Each of a drone's six arms needs a hollow beam between its folding root and its motor, 1,800 a year. Measured outward from the root fitting's shoulder, a spigot 23 mm wide, 25.3 mm high and 38 mm long enters it, with M4 threads on top at 11 and 28; the motor's axis stands at 407, its four M4 threads open downward at ±13 along and ±7.5 across, a 25.2 mm high backing block lies inside beneath it, its leads pass a grommet for a 17 mm hole at 377.5, and on two arms a nozzle hangs from an M5 stud at 425. The rotor lifts with up to 74 N and twists with 2.2 N m, three 3.2 mm leads run inside, and the outside is wet with spray.

At 1,800 a year, 450 mm each, an extrusion die pays, and after that each arm is only sawn and drilled. I choose 6063, which extrudes well with a thin wall, and anodise it against the spray.

The section is 28 mm square with a 1.2 mm wall. Its flat top seats the motor, and its 25.6 mm inner height takes spigot and backing block. Two flutes run along each side; inside, their crests stand 23.4 mm apart and leave the spigot 0.2 mm a side for adhesive.

The worst place is the outer root screw: 74 N x 379 mm = 28 N m makes about 30 MPa beside its hole, far below yield. The motor's screws come from below, so the bottom wall has a 7.5 mm hole under each for head and key. All six tubes get the nozzle's 5.5 mm hole, so there is only one kind to make and stock.

The model, in CadQuery:

```python
"""Arm tube."""

import cadquery as cq

CLEAR = {3: 3.4, 4: 4.5, 5: 5.5}
ARM = 28
ARM_WALL = 1.2
ARM_CORNER = 2
FLUTE_Z, FLUTE_R, FLUTE_DEPTH = 5.5, 4.5, 1.1
TUBE_FROM, TUBE_LENGTH, MOTOR_X = 9, 450, 416
NOZZLE_OFFSET, LEAD_OFFSET = 18, 29.5  # outward and inward of the motor's axis
ROOT_SCREWS_X = (20, 37)
ACCESS_D = 7.5
MOTOR_SCREWS = [(x, y) for x in (-13, 13) for y in (-7.5, 7.5)]  # four M4 on a 30 circle
LEAD_HOLE_D = 17


def fluted_bar(size, corner, flute_r):
    """A rounded square bar with two flutes in each side."""
    flutes = [(side * (ARM / 2 + FLUTE_R - FLUTE_DEPTH), z) for side in (-1, 1) for z in (-FLUTE_Z, FLUTE_Z)]
    bar = cq.Workplane("YZ").rect(size, size).extrude(TUBE_LENGTH).edges("|X").fillet(corner)
    for y, z in flutes:
        bar = bar.cut(cq.Workplane("YZ").center(y, z).circle(flute_r).extrude(TUBE_LENGTH))
    return bar


TUBE_MOTOR_X = MOTOR_X - TUBE_FROM

top = cq.Workplane("XY", origin=(0, 0, ARM / 2))
bottom = cq.Workplane("XY", origin=(0, 0, -ARM / 2))
root_screws = [(x - TUBE_FROM, 0) for x in ROOT_SCREWS_X]
motor_screws = [(TUBE_MOTOR_X + x, y) for x, y in MOTOR_SCREWS]

tube = (
    fluted_bar(ARM, ARM_CORNER, FLUTE_R)
    .cut(fluted_bar(ARM - 2 * ARM_WALL, ARM_CORNER - ARM_WALL, FLUTE_R + ARM_WALL))
    .cut(top.pushPoints(root_screws + motor_screws).circle(CLEAR[4] / 2).extrude(-2 * ARM_WALL))
    .cut(top.pushPoints([(TUBE_MOTOR_X - LEAD_OFFSET, 0)]).circle(LEAD_HOLE_D / 2).extrude(-2 * ARM_WALL))
    .cut(bottom.pushPoints(motor_screws).circle(ACCESS_D / 2).extrude(2 * ARM_WALL))
    .cut(bottom.pushPoints([(TUBE_MOTOR_X + NOZZLE_OFFSET, 0)]).circle(CLEAR[5] / 2).extrude(2 * ARM_WALL))
)

result = tube
```
